The chamber's lid is pulled onto its seal by two screws that must stay in the lid when undone. Each needs a housing that guides it, takes its clamping force and holds its return spring.

Heights are from the lid's underside. The aluminium lid is 21 mm thick, with a 10 mm hole right through it. Above the lid, a slot 13 mm wide in the cover's foot surrounds the place.

The screw has a 6 mm shank and a head 10 mm across and 7 mm high. Undone, the head's underside is at z = 35; tightened, it must seat at z = 25.5 and pull with 1.7 kN. A 9 mm clip on the shank stops the screw's rise and must meet the housing at z = 12.5. The spring, 8 mm outside, pushes up under the head and needs its lower end at z = 14.5.

Lids are opened often for wet cleaning. 300 a year.

All the work happens along one axis, so this is a stepped sleeve, turned from 303 bar, which machines freely and does not rust at wet cleaning.

A 10.03 mm spigot is pressed into the lid's 10 mm hole. Above it the sleeve widens to 12 mm, and that shoulder passes the screw's pull to the lid's top: 1,700 / 34 = 50 MPa, which the aluminium bears. The 12 mm also leaves 0.5 mm each side in the cover's slot.

Inside there are three bores:

- 10.2 mm from the top down to z = 25.5, where the head seats. The ledge sees 1,700 / 24.4 = 70 MPa.
- 8.3 mm down to z = 14.5, for the spring.
- 6.2 mm through the last 2 mm, which guides the shank. This floor carries the spring on top, and the clip stops against its underside at z = 12.5.

The top edge is at z = 37. The undone screw's head thus stays 2 mm inside its bore, which keeps it guided.

The part in CadQuery (millimetres):

```python
"""Screw retainer. Pressed into the lid up to its shoulder; the screw's head seats on the step inside. Origin on the lid's underside."""

import cadquery as cq

LID_T = 21
LID_SCREW_TOP = 42
LID_SCREW_HEAD = (10, 7)
RETAINER_D = 12
LID_SCREW_TRAVEL = 9.5
RETAINER_Z, RETAINER_TOP, RETAINER_FLOOR, RETAINER_SEAT, RETAINER_BORES = 12.5, 37, 14.5, 10, (6.2, 8.3, 10.2)  # for shank, spring and head


def turned(profile):
    """Revolves a profile of (radius, height) about z."""
    return cq.Workplane("XZ").polyline(profile).close().revolve(360, (0, 0, 0), (0, 1, 0))


LID_SCREW_NECK = LID_SCREW_TOP - LID_SCREW_HEAD[1]

(shank, spring, head), step = (d / 2 for d in RETAINER_BORES), LID_SCREW_NECK - LID_SCREW_TRAVEL
r, spigot = RETAINER_D / 2, RETAINER_SEAT / 2 + 0.015
retainer = turned([(shank, RETAINER_Z), (spigot - 0.3, RETAINER_Z), (spigot, RETAINER_Z + 1), (spigot, LID_T), (r, LID_T), (r, RETAINER_TOP - 0.3), (r - 0.3, RETAINER_TOP),
                   (head, RETAINER_TOP), (head, step), (spring, step), (spring, RETAINER_FLOOR), (shank, RETAINER_FLOOR)])

result = retainer
```
